- Wrist link of a robot: tilts about y and carries the drive that turns the tool about x. Datum: where the axes cross.
- +y: reducer output, 148 diameter, face at y = 80; nine M12 on a 120 circle, at 60°, 180° and 300°, each with neighbours 21° away.
- −y: hollow journal, 110 spigot, face at y = −80; six M8 on a 90 circle. Motor cables enter through its 70 bore.
- +x: drive plate, face at x = 95, spigot 156 × 11; sixteen M8 on a 174 circle, in fours about the diagonals, 9.5° apart.
- The motor, 115 square, hangs from that plate and reaches back to x = −111.
- Room: cheeks at y = ±98, wall 132 behind the y axis.
- Loads: 2,200 N m peak about y, 1,600 about x, 1,815 N at x = 200.
- Dusty hall; 1,500 a year.

Three bolted faces round a square motor make this a short, thick box, open front and rear. Ductile iron, sand-cast, gives the wall thickness for threads without welding. The outside has 1.1° of draft from the front.

The passage is 122 mm square, so the motor has 3.5 mm a side. The side faces are milled at y = ±83, and both seats are sunk 3 mm, to ±80. That leaves 19 mm of wall, which gives the M12 screws 1.6 diameters of thread. Two of the nine lie over the top and bottom walls and are blind.

Nine M12 at about 65 kN each hold 9 × 65 × 0.12 × 0.06 = 4.2 kN m by friction, against the 2.2 kN m peak.

At the front, the four corners carry the sixteen M8 threads outside the 156 bore. The 70 bore on the journal side opens straight onto the motor for its cables. The body ends at x = −78, well clear of the rear wall as it tilts.

The model, in FreeCAD:

```python
"""Tilt housing."""

import math
import FreeCAD as App
import Part
from FreeCAD import Vector

STOCK = 4  # machining allowance on castings
HEADROOM = 14  # how far a cut reaches above its face
LEAD_IN = 0.8  # chamfer at the mouth of a milled seat
COARSE = {8: 1.25, 12: 1.75}

BEND_OUTPUT_R = 74
BEND_OUTPUT_Y = 80
TILT_BEARING_D = 110
TILT_HALF = 83
TILT_X = (-78, 95)
TURN_MOTOR_X = 84
TURN_PILOT_D = 156
JOURNAL_BORE = 70
MOTOR_SIDE = 115
DRAFT = 1.1


def polar(radius, angle):
    return (radius * math.cos(math.radians(angle)), radius * math.sin(math.radians(angle)))


def ring(radius, count, start=0, group=(0,)):
    return [polar(radius, start + k * 360 / count + a) for k in range(count) for a in group]


def oblong(x, u, v, r):
    """A rounded rectangle across the X axis, u and v being half its width and height."""
    a, b, m = u - r, v - r, r * math.sqrt(0.5)

    def p(y, z):
        return Vector(x, y, z)

    return Part.Wire([
        Part.LineSegment(p(u, -b), p(u, b)).toShape(),
        Part.Arc(p(u, b), p(a + m, b + m), p(a, v)).toShape(),
        Part.LineSegment(p(a, v), p(-a, v)).toShape(),
        Part.Arc(p(-a, v), p(-a - m, b + m), p(-u, b)).toShape(),
        Part.LineSegment(p(-u, b), p(-u, -b)).toShape(),
        Part.Arc(p(-u, -b), p(-a - m, -b - m), p(-a, -v)).toShape(),
        Part.LineSegment(p(-a, -v), p(a, -v)).toShape(),
        Part.Arc(p(a, -v), p(a + m, -b - m), p(u, -b)).toShape(),
    ])


def spin(profile, at, out):
    """Revolves corners (radius, depth) about an axis that points out of the face."""
    points = [Vector(r, 0, -depth) for r, depth in profile]
    body = Part.Face(Part.makePolygon(points + points[:1])).revolve(Vector(0, 0, 0), Vector(0, 0, 1), 360)
    body.Placement = App.Placement(at, App.Rotation(Vector(0, 0, 1), out))
    return body


def tapped(size, thread, depth=None):
    """Radius and depth down one tapped hole; without a depth it goes through."""
    if depth is None:
        return [(0, -1), (size / 2, -1), (size / 2, thread + 1), (0, thread + 1)]
    r = (size - COARSE[size]) / 2
    return [(0, -1), (size / 2, -1), (size / 2, thread), (r, thread), (r, depth), (0, depth)]


# tilt housing skin
length = TILT_X[1] + STOCK - TILT_X[0]
inset = length * math.tan(math.radians(DRAFT))
skin = Part.makeLoft([
    oblong(TILT_X[1] + STOCK, 88.5, 85, 30),
    oblong(TILT_X[0], 88.5 - inset, 85 - inset, 30 - inset),
], True, True)
skin = skin.makeFillet(5, [e for e in skin.Edges if e.CenterOfMass.x < TILT_X[0] + 0.01])

# tilt housing room
side = MOTOR_SIDE + 7
room = Part.Face(oblong(TILT_X[0], side / 2, side / 2, 22)).extrude(Vector(length, 0, 0))
room = room.fuse(Part.Face(oblong(TILT_X[0], 30, 71, 9)).extrude(Vector(length, 0, 0))).removeSplitter()
housing = skin.cut(room)

# motor plate seat
pilot_r, pilot_depth = TURN_PILOT_D / 2, TILT_X[1] - TURN_MOTOR_X + 1
housing = housing.cut(spin([
    (0, -HEADROOM), (125, -HEADROOM), (125, 0),
    (pilot_r + LEAD_IN, 0), (pilot_r, LEAD_IN), (pilot_r, pilot_depth), (0, pilot_depth),
], Vector(TILT_X[1], 0, 0), Vector(1, 0, 0)))

# side faces
for y in (-TILT_HALF - HEADROOM, TILT_HALF):
    housing = housing.cut(Part.makeBox(TILT_X[1] - TILT_X[0] + 9, HEADROOM, 170, Vector(TILT_X[0] - 3, y, -85)))

# reducer 5 seat
seat_depth = TILT_HALF - BEND_OUTPUT_Y
housing = housing.cut(spin([
    (0, -HEADROOM), (BEND_OUTPUT_R + LEAD_IN, -HEADROOM), (BEND_OUTPUT_R + LEAD_IN, 0),
    (BEND_OUTPUT_R, LEAD_IN), (BEND_OUTPUT_R, seat_depth), (0, seat_depth),
], Vector(0, TILT_HALF, 0), Vector(0, 1, 0)))

# journal seat
bearing_r, bore_r = TILT_BEARING_D / 2, JOURNAL_BORE / 2
housing = housing.cut(spin([
    (0, -HEADROOM), (bearing_r + LEAD_IN, -HEADROOM), (bearing_r + LEAD_IN, 0),
    (bearing_r, LEAD_IN), (bearing_r, seat_depth),
    (bore_r + LEAD_IN, seat_depth), (bore_r, seat_depth + LEAD_IN), (bore_r, 24), (0, 24),
], Vector(0, -TILT_HALF, 0), Vector(0, -1, 0)))
housing = housing.removeSplitter()

drills = []

# reducer 5 screws, blind over the walls
for x, z in ring(60, 3, 60, group=(-21, 0, 21)):
    over_wall = abs(z) > MOTOR_SIDE / 2
    profile = tapped(12, 20, 23) if over_wall else tapped(12, 30)
    drills.append(spin(profile, Vector(x, BEND_OUTPUT_Y, z), Vector(0, 1, 0)))

# journal screws
for x, z in ring(45, 6):
    drills.append(spin(tapped(8, 19), Vector(x, -BEND_OUTPUT_Y, z), Vector(0, -1, 0)))

# reducer 6 screws
for y, z in ring(87, 4, 45, group=(-14.25, -4.75, 4.75, 14.25)):
    drills.append(spin(tapped(8, 21, 21 + 3 * COARSE[8]), Vector(TILT_X[1], y, z), Vector(1, 0, 0)))

result = housing.cut(drills)
Part.show(result)
```
